This conductor links a transformer's winding lead to the customer's cable lug and carries 208 A continuously.

Heights are from the centre line of the insulating bar that holds it:
- The bar is 50 mm high and flat. M8 bolts pass through it 12 mm above and below the line.
- An aluminium lead, 32 mm wide and 4.76 mm thick, lies flat against the part's back from 47 to 68 mm up and is welded to it.
- An M12 lug with a tang 28 mm wide bolts to the front, 80 mm below the line, and points down. The joint is tightened to 40 N m.
- Bending the cable pushes the lug forward with 200 N, 110 mm below the line.
- The lead is hot, but the lug may not exceed 90 °C.
- Terminals stand 100 mm apart; at least 40 mm must stay free between them.
- 4,500 a year.

Heat matters more here than current, because the part joins a hot lead to a lug that must stay below 90 °C. A plate 50 x 8 mm carries only 0.5 A/mm², so it adds little heat of its own, and about 13,000 mm² of its two faces stays open to the air. Whether that is enough needs a heat run.

Aluminium 6101-T6 conducts well, welds to the aluminium lead and is strong enough. At the lower bar bolt, 200 N x 98 mm over 437 mm³ is 45 MPa.

The plate is 175 mm long, sawn from flat bar and drilled, with no bends. Its upper end reaches 7 mm past the lead and leaves a land for the weld. Two 9 mm holes take the bar bolts, and the pair keeps the plate from turning as the lug is tightened. The 13 mm lug hole is 20 mm from the lower end. That end is tinned for the bolted joint; the weld end stays bare.

The model, in CadQuery:

```python
"""X terminal."""

import cadquery as cq

SKIN = 1.52
CLEAR = {6: 7.5, 8: 9, 10: 11, 12: 13.5}  # hole for each thread
LUG_HOLE = {8: 8.4, 10: 10.5, 12: 13}  # standard lug holes
RAIL_H = 80
FLOOR_Z = RAIL_H + SKIN
PAD_T = 12
LEG = 90
WINDOW_H = 380
CORE_H = WINDOW_H + 2 * LEG
BOARD_T = 6  # insulating board under the transformer's core
WINDING_H = 340
LOWER_Z = FLOOR_Z + PAD_T
CORE_Z = LOWER_Z + BOARD_T
MID_Z = CORE_Z + CORE_H / 2
COIL_TOP = MID_Z + WINDING_H / 2
LEAD_Z = COIL_TOP + 20
BAR_Z = COIL_TOP - 10
RING_Z = BAR_Z - 40
BAR_ROWS = (12, -12)  # two bolts hold each terminal against the torque of its lug's screw
TERMINAL_T, WELD_LAND = 8, 7
LEAD_TURN_UP = 38
# one-hole pad for the M12 lug: the hole's height above the transformer's foot and its way to the plate's lower end
X_PAD = (50, 12, RING_Z - 40, 20, LEAD_Z)  # width, thread, z, end, lead_z


def terminal_sizes(pad):
    """Lower end, upper end and holes (d, y), from the middle of the terminal bar. Other terminals also have a bolt hole at RING_Z."""
    _, thread, z, end, lead_z = pad
    bolts = [*BAR_ROWS] + [RING_Z - BAR_Z] * (pad is not X_PAD)
    return (z - end - BAR_Z, lead_z + LEAD_TURN_UP + WELD_LAND - BAR_Z,
            [(CLEAR[8], y) for y in bolts] + [(LUG_HOLE[thread], z - BAR_Z)])


pad = X_PAD
width = pad[0]

low, high, holes = terminal_sizes(pad)
plate = (
    cq.Workplane("XY")
    .center(0, (low + high) / 2)
    .rect(width, high - low)
    .extrude(TERMINAL_T)
)
for d, y in holes:
    plate = plate.cut(cq.Workplane("XY").center(0, y).circle(d / 2).extrude(TERMINAL_T))

result = plate
```
